This is the middle layer of a small servo's case; it holds the motor and carries off its heat. Datum: centre of the bottom face, X toward the lead, mm.

- Covers of 35.5 x 15 close on it at Z 0 and 10.8. Their gaskets press 0.5 to 1.2 in from the edge, and 1.35 to 2.05 from the screws' axes.
- Four 1.4 screws pass at X ±16.2, Y ±5.95.
- Motor: 12.0 diameter at X -8.95, entering from below; 1.0 W for long, 8 W at stall.
- Circuit board: X -1.3 to 14, 12.4 wide, top at Z 3.7, pushed upward at X 2 and 10.
- A sensor pocket 10.8 square hangs 2.9 down from the top at X 6.
- Cover tongues up to 7.5 wide enter at both ends, starting 1.3 in from the case's edge.
- A rubber lead seal needs an opening 5.2 wide and 0.8 high at the bottom of the lead end.
- Splashes; 50,000 a year.

Heat decides the material: 6063 conducts well and extrudes into thin walls. Almost everything inside runs straight up, so one extruded section, sawn and faced to 10.8, gives most of the form.

The motor seat is bored to 12.05, which leaves a thin bond line, with a 0.3 lead-in where the can enters. It wraps about 280° of the can. The rest opens into a void 7.8 wide, which also takes the tongues at that end.

End and bay walls are 1.2, just enough for the gaskets' inner edge to land on metal. Corner blocks reach 2.05 from each screw for the same reason, with 1.6 clearance holes.

Four ribs in the bay stand 5.7 from the centreline. They clear the sensor pocket by 0.3 and overlap the board's edge by 0.5. Milling cuts them back to Z 3.7, where they become the board's shoulders. A last cut opens the lead notch. Anodising protects the outside.

The model, in FreeCAD:

```python
"""Middle case.

Z counts from the bottom of the whole servo: this part's bottom face, Z 0 in the brief, lies at MID_Z = 3.5 here.
"""

import math

import FreeCAD as App
import Part
from FreeCAD import Vector

CASE_L, CASE_W, MID_R = 35.5, 15, 0.4
MID_Z = 3.5
MID_TOP = 14.3
MID_H = MID_TOP - MID_Z
BLOCK = 2.05  # from a screw to the inner faces of its corner block
SCREW_INSET = 1.55
SCREW_X, SCREW_Y = CASE_L / 2 - SCREW_INSET, CASE_W / 2 - SCREW_INSET
SCREW_HOLE = 1.6
LEAD_IN = 0.3
MID_WALL, MID_FILLET = 1.2, 0.5
END_VOID_W = 7.8
RIB_X, RIB_L, RIB_Y = (2, 10), 1.6, 5.7  # shoulders for the board

MOTOR_PINION_R, WHEEL_1_R = 0.3 * 8 / 2, 0.3 * 35 / 2  # pitch radii
OUTPUT_X, OUTPUT_CENTRES = 6, 8.5
MIDDLE_X = OUTPUT_X - OUTPUT_CENTRES
MOTOR_X = MIDDLE_X - WHEEL_1_R - MOTOR_PINION_R
MOTOR_D = 12
MOTOR_SEAT_D = 12.05
BAY_X = MOTOR_X + 4.5
BOARD_T = 0.8
BOARD_Z = 6.4
LEAD_Z = 2.9
NECK_W = 5.2
NECK_H = 2.8


def screw_places():
    return [(sx * SCREW_X, sy * SCREW_Y) for sx in (1, -1) for sy in (1, -1)]


def rounded_box(length, width, height, corner_r, corner):
    """A box from its low corner, with its upright edges rounded."""
    box = Part.makeBox(length, width, height, corner)
    return box.makeFillet(corner_r, [e for e in box.Edges if e.BoundBox.ZLength > height / 2])


def around_motor(shape):
    """Turns a round shape about the motor's axis, so that its seam faces the end void."""
    return shape.rotated(Vector(MOTOR_X, 0, 0), Vector(0, 0, 1), 180)


def room_outline(wall, boss_r, corner_r=0.4):
    """The inside of the layer from BAY_X on: walls, and a block in each corner for its screw."""
    x, y, block_x, block_y = CASE_L / 2 - wall, CASE_W / 2 - wall, SCREW_X - boss_r, SCREW_Y - boss_r
    block_r, c = min(boss_r - 0.45, x - block_x - corner_r - 0.2), corner_r
    k = math.sqrt(0.5)

    def at(px, py):
        return Vector(px, py, MID_Z)

    def line(a, b):
        return Part.LineSegment(a, b).toShape()

    def arc(a, centre, r, b):
        return Part.Arc(a, centre + Vector(k * r, k * r, 0), b).toShape()

    half = [
        arc(at(x, block_y - c), at(x - c, block_y - c), c, at(x - c, block_y)),
        line(at(x - c, block_y), at(block_x + block_r, block_y)),
        arc(at(block_x + block_r, block_y), at(block_x + block_r, block_y + block_r), -block_r,
            at(block_x, block_y + block_r)),
        line(at(block_x, block_y + block_r), at(block_x, y - c)),
        arc(at(block_x, y - c), at(block_x - c, y - c), c, at(block_x - c, y)),
        line(at(block_x - c, y), at(BAY_X, y)),
    ]
    other_half = [e.mirror(Vector(0, 0, 0), Vector(0, 1, 0)) for e in reversed(half)]
    end = line(at(BAY_X, y), at(BAY_X, -y))
    front = line(at(x, c - block_y), at(x, block_y - c))
    return Part.Face(Part.Wire(half + [end] + other_half + [front]))


def sensor_bay():
    """The bay for sensor and board."""
    bay = room_outline(MID_WALL, BLOCK, MID_FILLET).extrude(Vector(0, 0, MID_H))
    motor_wall = Part.makeCylinder(MOTOR_D / 2 + MID_WALL, MID_H, Vector(MOTOR_X, 0, MID_Z))
    bay = bay.cut(around_motor(motor_wall))
    bay = bay.makeFillet(0.25, [e for e in bay.Edges
                                if abs(e.CenterOfMass.x - BAY_X) < 1e-3 and e.BoundBox.ZLength > MID_H / 2])
    # the ribs end in shoulders for the board
    shoulder_z = BOARD_Z + BOARD_T
    rib_w = CASE_W - 2 * RIB_Y
    for x in RIB_X:
        for side in (1, -1):
            corner = Vector(x - RIB_L / 2, side * CASE_W / 2 - rib_w / 2, shoulder_z)
            bay = bay.cut(rounded_box(RIB_L, rib_w, MID_TOP - shoulder_z, 0.4, corner))
    return bay


case = rounded_box(CASE_L, CASE_W, MID_H, MID_R, Vector(-CASE_L / 2, -CASE_W / 2, MID_Z))
case = case.cut(sensor_bay())

# a round seat for the motor, open to a void at the far end
case = case.cut(rounded_box(6, END_VOID_W, MID_H, MID_FILLET,
                            Vector(MID_WALL - CASE_L / 2, -END_VOID_W / 2, MID_Z)))
seat = Part.makeCylinder(MOTOR_SEAT_D / 2, MID_H, Vector(MOTOR_X, 0, MID_Z))
case = case.cut(around_motor(seat))
lead_in = Part.makeCone(MOTOR_SEAT_D / 2 + LEAD_IN, MOTOR_SEAT_D / 2, LEAD_IN, Vector(MOTOR_X, 0, MID_Z))
case = case.cut(around_motor(lead_in))

# notch for the strain relief
case = case.cut(Part.makeBox(4 * MID_WALL, NECK_W, NECK_H,
                             Vector(CASE_L / 2 - 2 * MID_WALL, -NECK_W / 2, LEAD_Z - NECK_H / 2)))

for x, y in screw_places():
    case = case.cut(Part.makeCylinder(SCREW_HOLE / 2, MID_H, Vector(x, y, MID_Z)))

result = case.removeSplitter()
Part.show(result)
```
